Design the shield that closes the rear of a servo motor and carries its rear bearing and encoder. z = 0 is its seat on the housing, positive rearward.

- Housing: 124 mm register, 5 deep; four M6 screws on a 136 circle from 34°; a 5 mm dowel at 56° stands out 3 mm. The body is a cross within 130 mm square.
- Bearing: 47 x 14 mm, front face at z = -2.5. It must slide, with a wave spring 2 mm high behind it. Loads are 234 N radial and 130 N axial. The shaft behind it is 16 mm.
- Circuit board: a ring 116 mm across with a 78 mm bore, from z = 1.3 to 2.9. Live pins at radius 55 reach z = 4.5 and need 2.5 mm of air.
- Encoder: seat at z = 20.5, two M3 screws on a 54 circle, at 0° and 180°.
- Encoder cover: seat at z = 15.5, bore 62, four M4 screws on a 58 mm square.

Coolant spray outside, IP65. Yearly need: 20,000.

One piece has to line up the housing, the bearing, the encoder and its cover. At 20,000 a year a die casting in A380 pays, with 0.5 mm of stock where spigot, bearing bore and nose are turned.

A 4 mm dome rises behind the board. Its floor is at z = 11.5, and four ribs tie the bearing hub to the wall. They stop at z = 7, which keeps 2.5 mm from the live pins. The bosses for the cover screws reach down to 4.5, but they stand at radius 41, inside the ring of pins. They end 1.6 mm behind the board, so its live tracks must pass at least 2 mm to the side of them to keep the same 2.5 mm of air. The wall stands only 1.1 mm outside the board, so the tracks must also stay 1.5 mm in from the board's rim.

The bearing bore is 47.02, so the outer ring slides, and the pocket is 16 mm deep for bearing and spring. The 123.99 spigot and the 61.96 nose each carry a groove 1.15 deep for a 1.5 mm O-ring. The dowel hole is 5.3, because the spigot does the centring. The M3 and M4 holes are blind, so no thread opens a way in for water.

The model, in build123d:

```python
"""Rear shield."""

from functools import cache
from math import atan2, cos, degrees, hypot, radians, sin, tan
from build123d import *

FRAME = 130
STOCK, DRAFT, CORE_DRAFT, LEAD_IN = 0.5, 1.5, 3, 0.5
SLIP = 0.04
SPIGOT_SLIP = 0.01  # under the registers' nominal size
GROOVE_W = 2
GROOVE_DEPTH = 1.15
CLEAR = {3: 3.4, 4: 4.5, 6: 6.6}
TAP_DRILL = {3: 2.5, 4: 3.3, 6: 5}
PITCH = {3: 0.5, 4: 0.7, 6: 1}
HOUSING_AT, HOUSING_L = 18, 74.5
ARM, NOTCH, ARM_R, NOTCH_R = 44, 4.5, 5, 3
FIN_FIRST, FIN_PITCH, FIN_GAP, FIN_DEPTH, FIN_R = 23.2, 5.5, 3.6, 3.2, 0.6
TIE_CIRCLE = 136
TIE_ANGLE = 34
DOWEL_L = 10
DOWEL_IN = 7
DOWEL_HOLE = 5.3
DOWEL_ANGLE = 90 - TIE_ANGLE
DOWEL_CHAMFER = 0.4
REAR_REGISTER_D = 124
SPIGOT_L = 4.5
REAR_ROOM_D = 119
RIB_T = 4
REAR_BEARING, REAR_BEARING_AT = (20, 47, 14), 90  # 6204
WAVE_GAP = 2
REAR_AT = HOUSING_AT + HOUSING_L
LUG_T, RIM_T, LUG_FROM, RIM_R = 7, 9.5, 27.5, 1
DOME_D, DOME_H, DOME_WALL, RIM_WALL, WEB_T, LUG_D = 122, 15.5, 4, 2.2, 5.2, 11
REAR_HUB_D, SHAFT_WAY, REAR_BOSS_D, REAR_BOSS_END, REAR_RIB_END = 56, 20, 9, 4.5, 7
NOSE_D, NOSE_L, NOSE_RECESS_D, NOSE_RECESS = 62, 5, 48, 3.5
MOUNT_CIRCLE, MOUNT_TAP = 54, 6.5
COVER_PITCH = 58
COVER_TAP = 7.1
BASE = (Align.CENTER, Align.CENTER, Align.MIN)
CUT = Mode.SUBTRACT


def polar(r, angle):
    return r * cos(radians(angle)), r * sin(radians(angle))


def turned(point, angle):
    return polar(hypot(*point), degrees(atan2(point[1], point[0])) + angle)


def bolt_circle(d, count, start):
    return [polar(d / 2, start + 360 * k / count) for k in range(count)]


def corners(w, h):
    return [(sx * w / 2, sy * h / 2) for sx, sy in ((1, 1), (-1, 1), (-1, -1), (1, -1))]


def lean(height, angle):
    return height * tan(radians(angle))


def level(z):
    return Plane.XY.offset(z)


def half_section(points):
    """A closed (radius, z) outline, ready to revolve about Z."""
    with BuildSketch(Plane.XZ) as section:
        with BuildLine():
            Polyline(*points, close=True)
        make_face()
    return section.sketch


def rounded(points):
    """A closed outline of (x, y, corner radius)."""
    with BuildSketch() as outline:
        with BuildLine():
            Polyline(*[p[:2] for p in points], close=True)
        make_face()
        for radius in {p[2] for p in points} - {0}:
            spots = [Vector(p[:2]) for p in points if p[2] == radius]
            fillet([v for v in outline.vertices() if any((Vector(v) - s).length < 1e-4 for s in spots)], radius)
    face = outline.sketch.face()
    return Sketch([face if face.normal_at().Z > 0 else -face])


def drilled(d, depth, tapped=0, tap_depth=0):
    """A blind hole down from z = 0 with a 140 degree point; a thread stands at its major diameter."""
    mouth = [(tapped / 2, 0), (tapped / 2, -tap_depth), (d / 2, -tap_depth)] if tapped else [(d / 2, 0)]
    with BuildPart() as hole:
        revolve(half_section([(0, 0), *mouth, (d / 2, -depth), (0, -depth - lean(d / 2, 20))]), Axis.Z)
    return hole.part


def drill_depth(size, tap_depth):
    return round(tap_depth + 2 * PITCH[size], 1)


def tapped(size, depth):
    return drilled(TAP_DRILL[size], drill_depth(size, depth), size, depth)


def dowel_hole(d, depth, drill, drilled_to):
    """A blind hole down from z = 0, with a lead-in."""
    mouth = d / 2 + DOWEL_CHAMFER
    with BuildPart() as hole:
        add(drilled(drill, drilled_to))
        revolve(half_section([(0, 0), (mouth, 0), (d / 2, -DOWEL_CHAMFER), (d / 2, -depth), (0, -depth)]), Axis.Z)
    return hole.part


TIES = bolt_circle(TIE_CIRCLE, 4, TIE_ANGLE)
PORTS = bolt_circle(TIE_CIRCLE, 4, DOWEL_ANGLE)
DOWEL = PORTS[0]
DOWEL_DEPTH = DOWEL_L - DOWEL_IN + LEAD_IN
MOUNT_HOLES = bolt_circle(MOUNT_CIRCLE, 2, 0)
COVER_HOLES = corners(COVER_PITCH, COVER_PITCH)
REAR_SPIGOT_D = REAR_REGISTER_D - SPIGOT_SLIP


def body_outline(grooved=False, inset=0):
    """The cross that housing and shield share, as (x, y, corner radius). Only the housing is grooved."""
    half, arm, notch, points = FRAME / 2 - inset, ARM - inset, NOTCH + inset * (2 - 2 ** 0.5), []
    for side in (0, 90, 180, 270):
        offsets = [FIN_FIRST + k * FIN_PITCH for k in range(side == 90, 3)] if grooved else []
        quarter = [(half, -arm, ARM_R - inset)]
        for at in sorted(offsets + [-at for at in offsets]):
            low, high, floor = at - FIN_GAP / 2, at + FIN_GAP / 2, half - FIN_DEPTH
            quarter += [(half, low, FIN_R), (floor, low, FIN_R), (floor, high, FIN_R), (half, high, FIN_R)]
        quarter += [(half, arm, ARM_R - inset), (arm + notch, arm, NOTCH_R + inset), (arm, arm + notch, NOTCH_R + inset)]
        points += [(*turned(p[:2], side), p[2]) for p in quarter]
    return points


def spigot_profile(d, root, length):
    """A spigot with its O-ring groove and lead-in, from the root to the tip; length is signed."""
    r, way, middle = d / 2, 1 if length > 0 else -1, root + length / 2
    near, far, tip = middle - way * GROOVE_W / 2, middle + way * GROOVE_W / 2, root + length
    return [(r, root), (r, near), (r - GROOVE_DEPTH, near), (r - GROOVE_DEPTH, far), (r, far), (r, tip - way * LEAD_IN), (r - LEAD_IN, tip)]


REAR_HUB_FROM = REAR_BEARING_AT - REAR_AT
REAR_POCKET_END = REAR_HUB_FROM + REAR_BEARING[2] + WAVE_GAP
REAR_BORE = REAR_BEARING[1] + 0.02
NOSE_END = DOME_H + NOSE_L


@cache
def rear_shield_casting():
    with BuildPart() as casting:
        extrude(level(-STOCK) * rounded(body_outline()), amount=RIM_T + STOCK, dir=(0, 0, 1), taper=DRAFT)
        fillet(casting.faces().sort_by(Axis.Z)[-1].edges(), RIM_R)
        with BuildSketch(level(LUG_T)):
            with PolarLocations(0, 4):
                with Locations((ARM + 1, LUG_FROM)):
                    Rectangle(30, 22, align=(Align.MIN, Align.MIN))
        extrude(amount=RIM_T - LUG_T, taper=-10, mode=CUT)
        extrude(level(RIM_T) * rounded(body_outline(inset=RIM_WALL)), amount=RIM_T - WEB_T, dir=(0, 0, -1), taper=CORE_DRAFT, mode=CUT)
        with BuildSketch(level(LUG_T)):
            with Locations(*TIES):
                Circle(LUG_D / 2)
        extrude(amount=-LUG_T / 2, taper=-1)

        # spigot, dome and the nose that centres the cover
        spigot, dome, nose, tip = REAR_REGISTER_D / 2 + STOCK, DOME_D / 2, NOSE_D / 2 + STOCK, -SPIGOT_L - STOCK
        recess, recess_floor = NOSE_RECESS_D / 2, NOSE_END - NOSE_RECESS
        revolve(Plane.XZ * rounded([(0, tip, 0), (spigot - 0.1, tip, 0), (spigot + 0.1, 0, 0), (dome + lean(DOME_H, DRAFT), 1, 0), (dome, DOME_H + STOCK, 2),
                                    (nose + 0.1, DOME_H + STOCK, 0), (nose - 0.1, NOSE_END + STOCK, 0), (recess, NOSE_END + STOCK, 0), (recess - 1, recess_floor, 1), (0, recess_floor, 0)]), Axis.Z)

        # room for the circuit board and its leads round the bearing hub
        floor, hub, wall, hub_from = DOME_H - DOME_WALL, REAR_HUB_D / 2, REAR_ROOM_D / 2, REAR_HUB_FROM - STOCK
        revolve(Plane.XZ * rounded([(0, tip, 0), (wall, tip, 0), (wall - lean(floor - tip, CORE_DRAFT), floor, 1.5),
                                    (hub + lean(floor - hub_from, CORE_DRAFT), floor, 1.5), (hub, hub_from, 0), (0, hub_from, 0)]), Axis.Z, mode=CUT)
        with BuildSketch(level(REAR_BOSS_END)):
            with Locations(*COVER_HOLES):
                Circle(REAR_BOSS_D / 2)
        extrude(amount=floor + 1 - REAR_BOSS_END, taper=-CORE_DRAFT)
        with BuildSketch(level(REAR_RIB_END)):
            with PolarLocations((hub + wall) / 2, 4, 45):
                Rectangle(wall - hub + 1, RIB_T)
        extrude(amount=floor + 1 - REAR_RIB_END, taper=-CORE_DRAFT)

        # cored bore and holes
        bore, way, pocket = REAR_BEARING[1] / 2 - STOCK, SHAFT_WAY / 2 - STOCK, REAR_POCKET_END - STOCK
        revolve(half_section([(0, hub_from), (bore + 0.25, hub_from), (bore - 0.3, pocket), (way + 0.1, pocket), (way - 0.2, NOSE_END), (0, NOSE_END)]), Axis.Z, mode=CUT)
        with BuildSketch(level(LUG_T)):
            with Locations(*TIES):
                Circle(CLEAR[6] / 2 - 0.25)
        extrude(amount=-LUG_T - STOCK, taper=CORE_DRAFT, mode=CUT)
        with BuildSketch(level(DOME_H + STOCK)):
            with Locations(*COVER_HOLES):
                Circle(TAP_DRILL[4] / 2 - 0.15)
        extrude(amount=-COVER_TAP, taper=CORE_DRAFT, mode=CUT)
    return casting.part


with BuildPart() as shield:
    add(rear_shield_casting())
    bore, wall, hub = REAR_BORE / 2, REAR_ROOM_D / 2 - 1, REAR_HUB_D / 2 + 1
    revolve(half_section([*spigot_profile(REAR_SPIGOT_D, 0, -SPIGOT_L), (wall, -SPIGOT_L), (wall, -FRAME), (FRAME, -FRAME), (FRAME, 0)]), Axis.Z, mode=CUT)
    revolve(half_section([(0, -SPIGOT_L), (hub, -SPIGOT_L), (hub, REAR_HUB_FROM), (bore + LEAD_IN, REAR_HUB_FROM), (bore, REAR_HUB_FROM + LEAD_IN), (bore, REAR_POCKET_END),
                          (SHAFT_WAY / 2, REAR_POCKET_END), (SHAFT_WAY / 2, NOSE_END), (0, NOSE_END)]), Axis.Z, mode=CUT)
    revolve(half_section([*spigot_profile(NOSE_D - SLIP, DOME_H, NOSE_L), (0, NOSE_END), (0, FRAME), (FRAME, FRAME), (FRAME, DOME_H)]), Axis.Z, mode=CUT)
    with Locations(*TIES):
        Cylinder(CLEAR[6] / 2, LUG_T, align=BASE, mode=CUT)
    with Locations(*[(x, y, DOME_H) for x, y in COVER_HOLES]):
        add(tapped(4, COVER_TAP), mode=CUT)
    with Locations(*[(x, y, NOSE_END) for x, y in MOUNT_HOLES]):
        add(tapped(3, MOUNT_TAP), mode=CUT)
    with Locations(Location((*DOWEL, 0), (180, 0, 0))):
        add(dowel_hole(DOWEL_HOLE, DOWEL_DEPTH, DOWEL_HOLE, DOWEL_DEPTH), mode=CUT)

result = shield.part
```
